- Where a robot's upright tail shaft leaves the hull, this part carries its lower bearing and keeps water out at 1 m.
- Datum: the hull's underside face at the shaft, z up; y toward the nose.
- Hull: bore 18 mm from below, edge chamfered 0.5 mm; tapped M3 holes at x = ±13.5, y = 5. The face is 38 mm wide ahead of the shaft, over side edges rounded to 3 mm, and a nose of 13 mm radius behind it.
- Bearing 686, 13 × 5 mm, pressed on the shaft by its inner ring; its upper face is at z = +7. It takes about 150 N sideways.
- Rotary seal, 6 × 15 × 4 mm, fitted last, from below.
- An arm swings past at z = −5.
- 150 a year.

Bearing and seal must share one axis, or the seal's lips wear on one side. So both seats are turned in one aluminium piece, which is anodised with the seats masked.

It is 10 mm high. From the top comes the bearing seat, 13.01 mm across, so the outer ring slides in and no fitting force passes through the balls. From below comes the 15 mm seal seat, 4 mm deep. Between them a 1 mm land stops both, and its room holds grease.

The 17.96 mm spigot has one groove for a 1.5 mm O-ring. It lies beside the bearing, where 1.3 mm of wall is left; beside the seal it would be under 0.4 mm.

The flange is 3 mm thick, which leaves 2 mm to the swinging arm, so the two M3 screws are countersunk. It is round, 11.5 mm in radius, to stay inside the hull's nose, with two lobes reaching forward to the screws.

CAD program (CadQuery, mm):

```python
"""Seal gland. z = 0 is the flange's underside, 3 mm below the hull's face; z runs up and y toward the nose."""

import math
import cadquery as cq

M3_CLEAR = 3.4
M3_SINK = 6.8
SMALL_DEPTH = 1.15
SMALL_W = 2.1
EDGE, LEAD_IN = 0.5, 0.3  # broken edges; lead-in of small seats
APEX_Z = -9  # a height on the shaft, from the hull's axis; it cancels out of this part's sizes
BEARING_D = 13
BEARING_W = 5
BEARING_RELIEF = 10
SEAT_PLAY = 0.01
BEARING_SEAT = BEARING_D + SEAT_PLAY
SEAL_D, SEAL_W, SEAL_LAND = 15, 4, 1  # twin-lip seal 6 x 15 x 4; the room between its lips and the land behind it are packed with grease
GLAND_TOP = APEX_Z - 9
GLAND_BOTTOM = GLAND_TOP - BEARING_W - SEAL_LAND - SEAL_W
GLAND_BORE, GLAND_PLAY, GLAND_FLANGE, GLAND_GROOVE, GLAND_R, LOBE_R = 18, 0.04, 3, 2.6, 11.5, 4.5
GLAND_SCREWS = [(-13.5, 5), (13.5, 5)]


def outline(points, plane="XY"):
    """A closed outline. A third number is the radius of the arc that ends there, positive if it turns left."""
    sketch = cq.Workplane(plane).moveTo(*points[0][:2])
    for b in points[1:] + points[:1]:
        if len(b) == 3:
            sketch = sketch.radiusArc(b[:2], -b[2])
        else:
            sketch = sketch.lineTo(*b)
    return sketch.close()


def belt(circles):
    """The outline round circles (x, y, r), taken anticlockwise."""
    points = []
    for (x0, y0, r0), (x1, y1, r1) in zip(circles, circles[1:] + circles[:1]):
        a = math.atan2(y1 - y0, x1 - x0) - math.acos((r0 - r1) / math.hypot(x1 - x0, y1 - y0))
        points += [(x0 + r0 * math.cos(a), y0 + r0 * math.sin(a), r0), (x1 + r1 * math.cos(a), y1 + r1 * math.sin(a))]
    return points


GLAND_H = GLAND_TOP - GLAND_BOTTOM
GLAND_SPIGOT = [((GLAND_BORE - GLAND_PLAY) / 2 - LEAD_IN, GLAND_H), ((GLAND_BORE - GLAND_PLAY) / 2, GLAND_H - 1), ((GLAND_BORE - GLAND_PLAY) / 2, GLAND_FLANGE)]
GLAND_BEARING = [(BEARING_SEAT / 2 + LEAD_IN, GLAND_H), (BEARING_SEAT / 2, GLAND_H - LEAD_IN), (BEARING_SEAT / 2, GLAND_H - BEARING_W), (BEARING_RELIEF / 2, GLAND_H - BEARING_W)]
GLAND_SEAL = [(SEAL_D / 2 + LEAD_IN, 0), (SEAL_D / 2, EDGE), (SEAL_D / 2, SEAL_W), (BEARING_RELIEF / 2, SEAL_W)]
GLAND_RING_Z = GLAND_FLANGE + GLAND_GROOVE + SMALL_W / 2
GLAND_PLAN = belt([(0, 0, GLAND_R), (*GLAND_SCREWS[1], LOBE_R), (0, 0, GLAND_R), (*GLAND_SCREWS[0], LOBE_R)])

spigot = (
    cq.Workplane("XZ")
    .polyline([(0, GLAND_H), *GLAND_SPIGOT, (0, GLAND_FLANGE)])
    .close()
    .revolve(360, (0, 0, 0), (0, 1, 0))
)
bore = (
    cq.Workplane("XZ")
    .polyline([(0, 0), *GLAND_SEAL, *GLAND_BEARING[::-1], (0, GLAND_H)])
    .close()
    .revolve(360, (0, 0, 0), (0, 1, 0))
)
groove = (
    cq.Workplane("XZ")
    .moveTo(GLAND_BORE / 2, GLAND_RING_Z)
    .rect(2 * SMALL_DEPTH, SMALL_W)
    .revolve(360, (0, 0, 0), (0, 1, 0))
)
underside = cq.Workplane(cq.Plane(origin=(0, 0, 0), xDir=(1, 0, 0), normal=(0, 0, -1)))

gland = (
    outline(GLAND_PLAN)
    .extrude(GLAND_FLANGE)
    .union(spigot)
    .cut(bore)
    .cut(groove)
    .copyWorkplane(underside)
    .pushPoints([(x, -y) for x, y in GLAND_SCREWS])
    .cskHole(M3_CLEAR, M3_SINK, 90)
)

result = gland
```
